A floor squeegee is towed and lifted by two parallel links, one above the other. Two upright lugs on its base plate hold the links' rods.

Datum: the lower rod's axis; y forward, z up.

- Rods: 16 mm, at z 0 and z 80, held endwise by clips outside the lugs.
- Lugs' inner faces are 228 mm apart.
- Base plate: top at z −50, 250 mm wide, from y −63 to 85. The squeegee swings on an upright pin under it at y 35.
- The lower link is a single bar beside one lug. Worst pull from a dragging squeegee: 2 kN on one lug at the lower rod, 1.5 kN the other way at the upper.
- Splashed with dirty water and detergent.
- 600 a year.

The two pulls lie in the plate's own plane, so a flat lug is enough. It is stainless 304, 5 mm thick, laser-cut, and welded upright on the base plate.

At the lower hole 2 kN presses on 5 × 16 mm, or 25 MPa. At the foot the pulls leave 1.5 × 130 − 2 × 50 = 95 Nm; on a length of 104 mm that is 11 MPa.

The foot is that long because the load goes on to the swing pin, 35 mm ahead of the rods. It reaches from 24 mm behind them to 80 mm ahead, so it spans the pin and stiffens the base plate over it. From there the front edge slopes up to a 40 mm wide head, which saves weight.

The holes are 16.25 mm, which leaves play for two lugs that are welded and not bored in line. At least 11 mm of steel surrounds each.

The part in CadQuery (millimetres):

```python
"""Link lug. Here z counts from the floor, 242 below the lower rod's axis; y is the brief's."""

import cadquery as cq

LINK_Z = (242, 322)
LUG_T = 5
ROD_D = 16
HOOD_Z = 192


def make_link_lug():
    profile = [(-24, HOOD_Z), (80, HOOD_Z), (80, HOOD_Z + 12), (20, LINK_Z[1] + 20), (-20, LINK_Z[1] + 20)]
    return (
        cq.Workplane("YZ")
        .polyline(profile)
        .close()
        .extrude(LUG_T)
        .edges("|X")
        .edges(">Y")
        .edges(">Z")
        .fillet(5)
        .edges("|X and >Z")
        .fillet(18)
        .faces(">X")
        .workplane(origin=(0, 0, 0))
        .pushPoints([(0, z) for z in LINK_Z])
        .hole(ROD_D + 0.25)
    )


result = make_link_lug()
```
